Load trolleys run on short floor rails, and a shock absorber at each rail end stops them. This part holds the shock absorber on its foot plate.

Measure from the rail's end, and heights from the rail head:
- The foot plate's top lies 35 below the rail head.
- The shock absorber's axis is 20 above the rail head, in line with the rail. Its body is threaded M45 × 1.5, is 120 long and starts 25 behind the rail's end.
- Two lock nuts, 10 thick and 55 across flats, hold the body, one at each of its ends.
- It pushes back with up to 12 kN.
- A heavy cart passes 170 behind the rail's end, and nothing may reach it.
- Truck wheels and boots may knock against the part.
- Yearly need: 96.

A solid block does the job with one saw cut and one hole, so I saw it from S355 flat bar and weld it to the foot plate.

The length is 100 mm: the 120 mm body less two 10 mm nuts. The block then ends 135 mm behind the rail. The rear nut and the body end at 145 mm and leave 25 mm to the passing cart.

The section is 60 × 85 mm. A plain 46 mm hole lies 55 mm above the foot plate and lets the M45 body slide through, so the nuts set its position and the block needs no fine thread. It leaves 7 mm of steel at the sides and on top, which also guards the body against knocks.

The front nut passes the 12 kN to the block's face. On a ring of 46 to 55 mm that is about 17 MPa.

The model, in CadQuery:

```python
"""Rail chock.

The origin lies on the shock absorber's axis in the block's front face, 35 behind the rail's end and 20 above the rail head.
y points up, and z toward the rail.
"""

import cadquery as cq

RAIL_H = 55
CHOCK_L, CHOCK_W, CHOCK_H = 100, 60, 50  # at both ends of every cross rail
SHOCK_Z = 20
SHOCK_HOLE = 46
HEAVY = 20

y0, y1 = HEAVY - RAIL_H - SHOCK_Z, CHOCK_H - SHOCK_Z

result = (
    cq.Workplane("XY")
    .moveTo(0, (y0 + y1) / 2)
    .rect(CHOCK_W, y1 - y0)
    .moveTo(0, 0)
    .circle(SHOCK_HOLE / 2)
    .extrude(-CHOCK_L)
)
```
